A hose boom swings all round on a robot's lid, and water at up to 6 bar passes down through its pivot. This part is the fixed pivot; 200 a year. Heights are from the top of its 5 mm thick support, which has a 20.3 mm hole with two flats 18.3 apart. Two bearings, 20 × 32 × 7, sit at 8 to 15 and 38 to 45, with a loose sleeve between their inner rings. A friction washer at 3 to 5 drags with 4 N m and must not turn; its hole is 30.3 mm with flats 26.3 apart. From 48.5 up, a turning brass cap with a 16 mm bore needs a seal against the part, which must end below 64, under the hose port. From below, a G1/4 elbow with a 7 mm thread screws in. It needs 23 mm under the part, and the lid is at −42. Boom and hose bend the pivot with 28 N m.

The part is shaft, water pipe and anchor in one, and always wet, so I turn it from 303 stainless bar and mill the flats.

The tail is threaded M20 × 1.5 for a nut under the support. Flats 18 apart key it there. The 30 mm collar has flats 26 apart for the friction washer, so the drag can't unscrew the nut.

Above the nut, the weakest section that bends is the 17.7 mm thread relief round the 8 mm water bore. With all 28 N m on it the stress is 54 MPa.

The bearing journal is 19.98 mm, for fitting by hand, and a 23 mm shoulder meets only the inner ring. A circlip groove at height 45 closes the stack.

Above it the neck drops to 15.9 mm. Its 12.7 mm groove gives a 2 mm O-ring 1.65 mm of room in the cap's bore, a squeeze of 17.5 %. The top ends at 63 and the tail at −17, where the G1/4 port is 9 deep.

The part in OpenSCAD (millimetres):

```openscad
// Spindle. Its z runs up from the tail's end, so the support's top, the brief's zero, is at z = 17.
//
// PEDESTAL_Z is that same top as a height above the floor; HUB_Z, SPINDLE_Z, SPINDLE_TOP, SPINDLE_RING and CIRCLIP_Z are measured from the floor too.

$fn = 96;
eps = 0.01;

SIDES = [-1, 1];
G14 = 13.157;
B6804 = [20, 32, 7, 23.8];
SLIP = 0.02;  // off a journal that is pushed in by hand
PEDESTAL_Z = 262;
HUB_Z = 264;
HUB_SEATS = [6, 36];
SPINDLE_Z = 245;
SPINDLE_TOP = 325;
SPINDLE_NECK = 16;
SPINDLE_BORE = 8;
SPINDLE_RING = 319;
SPINDLE_TAIL = [20, 18];
SPINDLE_SEAT = [30, 26];

CIRCLIP_Z = HUB_Z + HUB_SEATS[1] + B6804[2];
BREAK = 0.5;  // lead-in chamfer

// The outline of cylinders [diameter, up to], as [radius, height] points.
function stepped(start, steps) = [
    for (i = [0 : len(steps) - 1], z = [i == 0 ? start : steps[i - 1][1], steps[i][1]])
        [steps[i][0] / 2, z]
];

function reversed(points) = [for (i = [len(points) - 1 : -1 : 0]) points[i]];

module turned(outside, inside) {
    rotate_extrude()
        polygon(concat(outside, reversed(inside)));
}

SPINDLE_LENGTH = SPINDLE_TOP - SPINDLE_Z;
SPINDLE_COLLAR = PEDESTAL_Z - SPINDLE_Z;
SPINDLE_CLIP = CIRCLIP_Z - SPINDLE_Z;
SPINDLE_GROOVE = SPINDLE_RING - SPINDLE_Z;
SPINDLE_SHOULDER = HUB_Z + HUB_SEATS[0] - SPINDLE_Z;
SPINDLE_OUTSIDE = concat(
    [[SPINDLE_TAIL[0] / 2 - BREAK, 0]],
    stepped(BREAK, [
        [SPINDLE_TAIL[0], SPINDLE_COLLAR - 2.5],
        [17.7, SPINDLE_COLLAR],
        [SPINDLE_SEAT[0], SPINDLE_SHOULDER - 1],
        [23, SPINDLE_SHOULDER],
        [B6804[0] - SLIP, SPINDLE_CLIP],
        [19, SPINDLE_CLIP + 1.3],
        [B6804[0] - SLIP, SPINDLE_CLIP + 2.2]
    ]),
    [[B6804[0] / 2 - 1, SPINDLE_CLIP + 3.2]],  // lead-in for the bearings and the sleeve
    stepped(SPINDLE_CLIP + 3.2, [
        [SPINDLE_NECK - 0.1, SPINDLE_GROOVE - 1.35],
        [12.7, SPINDLE_GROOVE + 1.35],
        [SPINDLE_NECK - 0.1, SPINDLE_LENGTH - BREAK]
    ]),
    [[(SPINDLE_NECK - 0.1) / 2 - BREAK, SPINDLE_LENGTH]]
);
PORT_DEEP = 9;
SPINDLE_INSIDE = concat(
    [[G14 / 2 + BREAK, 0]],
    stepped(BREAK, [
        [G14, PORT_DEEP],
        [11.8, PORT_DEEP + 2.5],
        [SPINDLE_BORE, SPINDLE_LENGTH - BREAK]
    ]),
    [[SPINDLE_BORE / 2 + BREAK, SPINDLE_LENGTH]]
);

// A pair of flats, size = [diameter, across flats], from the tail's end up to length.
module flats(size, length) {
    for (s = SIDES)
        translate([s * (size[1] / 2 + 5), 0, length / 2])
            cube([10, size[0], length + 2 * eps], center = true);
}

difference() {
    turned(SPINDLE_OUTSIDE, SPINDLE_INSIDE);
    flats(SPINDLE_TAIL, SPINDLE_COLLAR - 2 * eps);  // ends in the relief, just under the seat
    flats(SPINDLE_SEAT, SPINDLE_SHOULDER);
}
```
